A control terminal clamps one stranded wire of 1 to 2.5 mm², about 2 mm across at most, against the back of a fixed brass strip 4 mm wide and 1.2 mm thick. An M3 screw, 6 mm long, stands on the strip's front face and turns there without advancing; the moving clamp must ride on its thread. At 0.6 N m the screw pulls about 1 kN. The pocket allows 6.2 mm across the strip and 5 mm along it; behind the strip there is 1.2 mm more towards the entry, over a width of 4.4 mm. The pocket's floor lies 3.6 mm behind the strip's back face; the extra room towards the entry runs on past it. The wire comes in along the strip through an entry 4.4 mm wide that reaches from 0.1 to 3.3 mm behind the strip's back face. When the clamp has closed, a wire must not slip in behind it, and a finger must not reach live parts. Each device has two, so 600,000 a year.

The clamp has to surround strip and wire and pull them together, so it is a cage folded from 0.8 mm DC01, which bends tightly and taps well. The window is 4.2 mm wide, 0.1 mm clear of the strip on each side, and opens 2.8 mm behind it for the 2 mm wire. The cage is 5.8 mm wide outside and 4.6 mm long without its apron.

One thickness would hold only 1.6 turns of M3 thread. The two end flaps therefore lap, and the thread runs through both, 1.6 mm in all. At 1 kN the side walls carry 500 / (4.6 x 0.8) = 136 MPa, but the flaps bend much harder between them. The cage is case hardened after tapping for that reason, and the torque is still to be tested.

A 3 mm wide apron hangs from the floor at the entry and closes it as the floor moves up. Zinc plating keeps off rust. The hardened cage is baked straight after it, at about 200 °C for at least four hours, so that hydrogen from the plating does not crack it under the screw's pull.

The model, in FreeCAD:

```python
"""Coil cage, open. Y = 0 is the front face of the brass strip, here called the bar; +Y points to the screw's head, +Z to the wire entry."""

import FreeCAD as App
import Part
from FreeCAD import Vector

PLAY = 0.2  # taken off each side of the apron
SNUG = 0.1  # gap between the two flaps
COIL = dict(d=3, length=6, strip=0.8, window=4.2, long=4.6, opening=2.8)
CAGE_GAP = 0.3
BAR_T = 1.2


def cage_travel(size):
    """The round corners of the floor meet the bar a little before the floor does."""
    return size["opening"] - size["strip"] / 5


def cage_line(size):
    """Middle of the strip, from the end of the inner flap round to the end of the outer one."""
    t = size["strip"]
    side, floor, inner = (size["window"] + t) / 2, -BAR_T - size["opening"] - t / 2, CAGE_GAP + t / 2
    outer = inner + t + SNUG
    return [(side - 0.75 * t, inner), (-side, inner), (-side, floor), (side, floor), (side, outer), (-side, outer)]


def apron_width(size):
    return size["window"] - size["strip"] - 2 * PLAY


def strip_face(points, t, normal):
    """Strip of width t along the points, its middle bent at radius t round each square corner."""
    legs = [(b - a).normalize() for a, b in zip(points, points[1:])]
    sides, starts, ends = [], [], []
    for offset in (t / 2, -t / 2):
        start = points[0] + normal.cross(legs[0]) * offset
        end = points[-1] + normal.cross(legs[-1]) * offset
        starts.append(start)
        ends.append(end)
        edges = []
        for corner, u, v in zip(points[1:], legs, legs[1:]):
            centre = corner + (v - u) * t
            bend_start = corner - u * t + normal.cross(u) * offset
            bend_end = corner + v * t + normal.cross(v) * offset
            bend_middle = centre + (u - v).normalize() * (bend_start - centre).Length
            edges.append(Part.LineSegment(start, bend_start).toShape())
            edges.append(Part.Arc(bend_start, bend_middle, bend_end).toShape())
            start = bend_end
        edges.append(Part.LineSegment(start, end).toShape())
        sides.append(edges)
    end_cap = Part.LineSegment(ends[0], ends[1]).toShape()
    start_cap = Part.LineSegment(starts[1], starts[0]).toShape()
    return Part.Face(Part.Wire(sides[0] + [end_cap] + sides[1][::-1] + [start_cap]))


size = COIL

t, line = size["strip"], cage_line(size)
floor, mouth = line[2][1], size["long"] / 2 + t
points = [Vector(x, y, -size["long"] / 2) for x, y in line]
folded = strip_face(points, t, Vector(0, 0, 1)).extrude(Vector(0, 0, size["long"]))

# Apron, which shuts the entry behind the rising floor
width = apron_width(size)
points = [
    Vector(-width / 2, floor, 0),
    Vector(-width / 2, floor, mouth),
    Vector(-width / 2, floor + t / 2 - cage_travel(size), mouth),
]
apron = strip_face(points, t, Vector(1, 0, 0)).extrude(Vector(width, 0, 0))
folded = folded.fuse(apron).removeSplitter()

hole = Part.makeCylinder(size["d"] / 2, size["length"], Vector(0, 0, 0), Vector(0, 1, 0))
result = folded.cut(hole)
Part.show(result)
```
